Under each side tube of a leg exerciser's calf frame, a swinging link is held between two ears. This part is one ear.

Datum: the link's pivot axis.

- It is joined to a steel sleeve of 20 mm diameter and 30 mm length, whose axis runs 21 mm above the pivot, at right angles to it.
- The two ears' inner faces stand 18.5 mm apart, centred under the sleeve. The link with its bushes fills 18 mm.
- A shoulder screw of 6 mm diameter passes through both ears. They must line up, or the link binds.
- Load: 150 N on each ear in its own plane, in any direction, and knocks of 100 N sideways at the pivot.
- Wiped with disinfectant; no sharp corners near a child.
- 2,400 a year.

The sideways knock governs. At the sleeve it bends the ear with 100 N × 17.2 mm. A root 22 mm wide and 2.5 mm thick takes that at about 75 MPa. The 150 N pull in the ear's own plane adds only about 13 MPa.

The ear is therefore widest at the sleeve, for bending strength and weld length, and still stays within the sleeve's 30 mm. It narrows to a rounded end 7.5 mm below the pivot. Its top edge stops 17.2 mm above the pivot, where a face 9.25 mm off centre meets the sleeve's curve.

A flat profile in mild steel is quick to laser cut and easy to weld. The 6.1 mm pivot hole is drilled through both ears after welding, because weld shrinkage would spoil the alignment of holes made earlier. Tumbling rounds the edges, and chrome follows welding.

CAD program (CadQuery, mm):

```python
"""Link lug."""

from math import sqrt
import cadquery as cq

LINK_PIN = (-92, -21)
SLEEVE_D = 20
LUG_T = 2.5
LUG_HOLE = 6.1
LINK_LUG_Y = 9.25

top = -LINK_PIN[1] - sqrt((SLEEVE_D / 2) ** 2 - LINK_LUG_Y**2)

result = (
    cq.Workplane("XY")
    .polyline([(-6.5, -7.5), (6.5, -7.5), (11, top), (-11, top)])
    .close()
    .extrude(LUG_T)
    .edges("|Z")
    .edges("<Y")
    .fillet(7)
    .edges("|Z")
    .edges(">Y")
    .fillet(1)
    .faces(">Z")
    .workplane(origin=(0, 0, 0))
    .hole(LUG_HOLE)
)
```
